Each track pulley of an outdoor robot is made of two identical halves, 3,200 a year. The pulley has 20 teeth for a 50.8 mm wide belt of 12.7 mm pitch, with teeth 2.29 mm high and, in mid-width, a V rib 4 mm high, 6 mm wide at its root and 3.2 at its tip. From the joint face, each half holds a 28.575 × 9.525 mm bearing whose outer face lies at 29.4 mm, set by a 16 mm tube between the two bearings. An axle bolt runs through bearings and tube, and its nut clamps the inner rings against the tube. Six No. 10 screws, 31.75 mm long, join the halves on a 47.6 mm circle, three from each side. On one pulley in four, a sprocket's spacer takes the place of one bearing and bears on that half's outer face at 28.6 mm. It is held by three No. 10 screws and driven by three 5 mm dowels that reach 13.65 mm in, all on a 47.6 mm circle, with up to 91 N m. Mud and water are constant.

A toothed, ribbed shape at 3,200 a year calls for injection moulding. PA6-GF30 is stiff and does not rust. One mould serves both halves and every pulley, so each half carries the sprocket's holes.

The split at the belt's rib lets each half leave the mould along its axis. The lips meet at 35.4 mm radius and form the groove's floor, which shuts out dirt. Three spigots enter the mate's sockets. One is 8 mm and the others 7.4, so the halves join only with their teeth in line.

The web is 2.5 mm thick, with ribs of 1.6 mm inside and 2 mm on the face. The bearing seat is bored 0.09 mm tight. Its floor lies 0.5 mm below the bearing, so the tube sets the spacing even if a moulding comes out long. Bored in a dry moulding, the seat would not hold its bearing in constant water: soaked PA6-GF30 grows by about 0.3% or more, which opens the seat by 28.5 × 0.003 = 0.09 mm and takes the whole press. The mouldings are therefore soaked in hot water to constant weight before the seat is bored to 28.485 mm and the dowel holes are reamed. A half that later dries out shrinks on to its bearing, and the press grows to about 0.18 mm. That strains the nylon by 0.18 / 28.5 = 0.6%, and dry it breaks at about 3%.

Each dowel carries 91 / (3 × 0.0238) = 1.27 kN, or 19 MPa on the nylon. Their holes are moulded at 4.5 mm and reamed to 5.

The part in build123d (millimetres):

```python
"""Pulley half."""

import math
from build123d import *

BASE = (Align.CENTER, Align.CENTER, Align.MIN)
HOLE_NO10 = 5.1
TRACK_PITCH = 12.7
TRACK_LAND = 0.69
PULLEY_TEETH = 20
PITCH_R = PULLEY_TEETH * TRACK_PITCH / (2 * math.pi)
B1614 = (9.525, 28.575, 9.525)
PLASTIC_PRESS = 0.09  # soak the moulding to constant weight before its seat is bored and its dowel holes are reamed
LEAD_IN = 0.3
PULLEY_H, RIM_H = 28.6, 26.5
PULLEY_SPAN = 58.8  # over its two bearings
BEARING_IN = PULLEY_SPAN / 2 - B1614[2]
FLOOR_PLAY = 0.5  # the tube holds the bearings off their floors, also in long or damp mouldings, so that the nut's pull passes by the balls
PULLEY_R = PITCH_R - TRACK_LAND
GROOVE_DEPTH, GROOVE_FLOOR, GROOVE_MOUTH = 2.6, 4.6, 6.6
RIM_R, RIM_LIP_R, RIM_FOOT, RIM_EDGE = 34, 35.4, 1.7, 3.3  # the halves' lips meet as the floor of the guide's groove, and shut out dirt
WEB_TOP, WEB_T, FACE_R = 23, 2.5, 34.5
PULLEY_HUB_R = 16.9
PULLEY_BORE = 17  # keeps the tube in line for the bolt
PULLEY_SEAT, POCKET_FLOOR = B1614[1] - PLASTIC_PRESS, BEARING_IN - FLOOR_PLAY
BOLT_CIRCLE = 47.6  # 1.875 inch hub pattern
SCREW_ANGLES, PILOT_ANGLES = (30, 150, 270), (90, 210, 330)
DOWEL_ANGLES = (0, 120, 240)
DOWEL_D = 5
DOWEL_DEPTH, DOWEL_CORE_D, DOWEL_CORE_DEPTH = 14, 4.5, 15  # moulded small, and reamed with the bearing's seat
SCREW_BOSS_D, PILOT_BOSS_D, PILOT_D = 10.6, 9.7, 3.7
SPIGOTS, SPIGOT_H, SPIGOT_PLAY = (8, 7.4, 7.4), 6, 0.15  # one is larger, so that the halves join only with their teeth in line
RIB_T, RIB_FOOT, FACE_RIB_H, BLEND = 1.6, 3.5, 2.5, 0.8
FINE_DRAFT, DRAFT = 0.5, 1


def polar(r, angle, about=(0, 0)):
    return about[0] + r * math.cos(math.radians(angle)), about[1] + r * math.sin(math.radians(angle))


SCREW_HOLES, PILOT_HOLES, DOWEL_HOLES = ([polar(BOLT_CIRCLE / 2, angle) for angle in angles] for angles in (SCREW_ANGLES, PILOT_ANGLES, DOWEL_ANGLES))


def corners_at(sketch, points):
    return [v for v in sketch.vertices() if any(math.dist((v.X, v.Y), p) < 0.01 for p in points)]


def rise(height, draft):
    return height * math.tan(math.radians(draft))


def cone(radius, bottom, top, draft, mode=Mode.ADD):
    """A drafted round that has this radius at its bottom; a negative draft widens upward."""
    with Locations((0, 0, bottom)):
        Cone(radius, radius - rise(top - bottom, draft), top - bottom, align=BASE, mode=mode)


def pulley_teeth():
    """The toothed outline at the mating face; a tooth lies on +x."""
    with BuildSketch(mode=Mode.PRIVATE) as teeth:
        Circle(PULLEY_R)
        with PolarLocations(PULLEY_R, PULLEY_TEETH, 180 / PULLEY_TEETH):
            Polygon((-GROOVE_DEPTH, -GROOVE_FLOOR / 2), (0, -GROOVE_MOUTH / 2), (0, GROOVE_MOUTH / 2), (-GROOVE_DEPTH, GROOVE_FLOOR / 2), align=None, mode=Mode.SUBTRACT)
    return teeth.sketch


web_middle, web_under, hub_under = WEB_TOP - WEB_T / 2, WEB_TOP - WEB_T, POCKET_FLOOR - WEB_T
dowel_floor = PULLEY_H - DOWEL_CORE_DEPTH
with BuildPart() as half:
    extrude(pulley_teeth(), amount=RIM_H, taper=FINE_DRAFT)
    with BuildSketch(Plane.XZ):  # half of the guide's groove
        Polygon((RIM_LIP_R, 0), (PULLEY_R + 1, 0), (PULLEY_R + 1, RIM_EDGE), (PULLEY_R, RIM_EDGE), (RIM_LIP_R + rise(RIM_FOOT, 3 * DRAFT), RIM_FOOT), align=None)
    revolve(axis=Axis.Z, mode=Mode.SUBTRACT)
    with BuildSketch(Plane.XZ) as room:
        Polygon((0, 0), (RIM_R, 0), (RIM_R - rise(web_under, FINE_DRAFT), web_under),
                (PULLEY_HUB_R + rise(web_under - hub_under, DRAFT), web_under), (PULLEY_HUB_R, hub_under), (0, hub_under), align=None)
        fillet(room.vertices().group_by(Axis.Y)[-1], BLEND)
    revolve(axis=Axis.Z, mode=Mode.SUBTRACT)
    with BuildSketch(Plane.XZ) as sunk_face:
        Polygon((0, WEB_TOP), (FACE_R, WEB_TOP), (FACE_R + rise(RIM_H - WEB_TOP, 3 * DRAFT), RIM_H), (0, RIM_H), align=None)
        fillet(corners_at(sunk_face, [(FACE_R, WEB_TOP)]), BLEND)
    revolve(axis=Axis.Z, mode=Mode.SUBTRACT)
    cone(PULLEY_HUB_R, WEB_TOP, PULLEY_H, DRAFT)
    with BuildSketch(Plane.XY.offset(RIB_FOOT)):  # ribs through the bosses
        with PolarLocations((PULLEY_BORE / 2 + RIM_R) / 2 + 1, 6, SCREW_ANGLES[0]):
            Rectangle(RIM_R - PULLEY_BORE / 2 - 1, RIB_T)
    extrude(amount=hub_under + 0.5 - RIB_FOOT, taper=-FINE_DRAFT)
    with BuildSketch(Plane.XY.offset(hub_under + 0.5)):
        with PolarLocations((PULLEY_HUB_R + RIM_R) / 2, 6, SCREW_ANGLES[0]):
            Rectangle(RIM_R - PULLEY_HUB_R + 1, RIB_T + 2 * rise(hub_under + 0.5 - RIB_FOOT, FINE_DRAFT))
    extrude(amount=web_under - hub_under, taper=-FINE_DRAFT)
    with BuildSketch(Plane.XY.offset(WEB_TOP)):  # ribs on the face
        with PolarLocations((PULLEY_HUB_R + FACE_R) / 2, 6):
            Rectangle(FACE_R - PULLEY_HUB_R + 1.5, RIB_T + 0.4)
    extrude(amount=FACE_RIB_H, taper=3 * DRAFT)
    with Locations(*SCREW_HOLES):
        cone(SCREW_BOSS_D / 2, 0, web_under + 0.5, -FINE_DRAFT)
    with Locations(*PILOT_HOLES):
        cone(PILOT_BOSS_D / 2, 0, web_under + 0.5, -FINE_DRAFT)
        cone(PILOT_BOSS_D / 2, WEB_TOP, PULLEY_H, 3 * DRAFT)
    with Locations(*DOWEL_HOLES):
        cone(PILOT_BOSS_D / 2, dowel_floor - WEB_T, web_under + 0.5, -FINE_DRAFT)
        cone(PILOT_BOSS_D / 2, WEB_TOP, PULLEY_H, DRAFT)
        cone(DOWEL_CORE_D / 2, dowel_floor, PULLEY_H, -FINE_DRAFT, Mode.SUBTRACT)
        with Locations((0, 0, PULLEY_H)):
            Hole(DOWEL_D / 2, DOWEL_DEPTH)
        cone(DOWEL_D / 2, PULLEY_H - LEAD_IN, PULLEY_H, -45, Mode.SUBTRACT)
    for (x, y), spigot in zip(PILOT_HOLES, SPIGOTS):  # each spigot, and the socket that its mate enters
        with Locations((x, y)):
            cone(spigot / 2 - rise(SPIGOT_H, DRAFT), -SPIGOT_H, 0, -DRAFT)
        with Locations((x, -y)):
            cone((spigot + SPIGOT_PLAY) / 2, 0, SPIGOT_H + 0.3, DRAFT, Mode.SUBTRACT)
    with Locations(*PILOT_HOLES):
        cone(PILOT_D / 2 + rise(web_middle + SPIGOT_H, FINE_DRAFT), -SPIGOT_H, web_middle, FINE_DRAFT, Mode.SUBTRACT)
        cone(PILOT_D / 2, web_middle, PULLEY_H, -FINE_DRAFT, Mode.SUBTRACT)
    with Locations(*SCREW_HOLES):
        cone(HOLE_NO10 / 2 + rise(web_middle, FINE_DRAFT), 0, web_middle, FINE_DRAFT, Mode.SUBTRACT)
        cone(HOLE_NO10 / 2, web_middle, WEB_TOP, -FINE_DRAFT, Mode.SUBTRACT)
    with BuildSketch(Plane.XZ):  # seat of a 1614 bearing, with its lead-in
        seat = PULLEY_SEAT / 2
        Polygon((0, hub_under), (PULLEY_BORE / 2, hub_under), (PULLEY_BORE / 2, POCKET_FLOOR), (seat, POCKET_FLOOR), (seat, PULLEY_H - 0.5), (seat + 0.5, PULLEY_H), (0, PULLEY_H), align=None)
    revolve(axis=Axis.Z, mode=Mode.SUBTRACT)

result = half.part
```
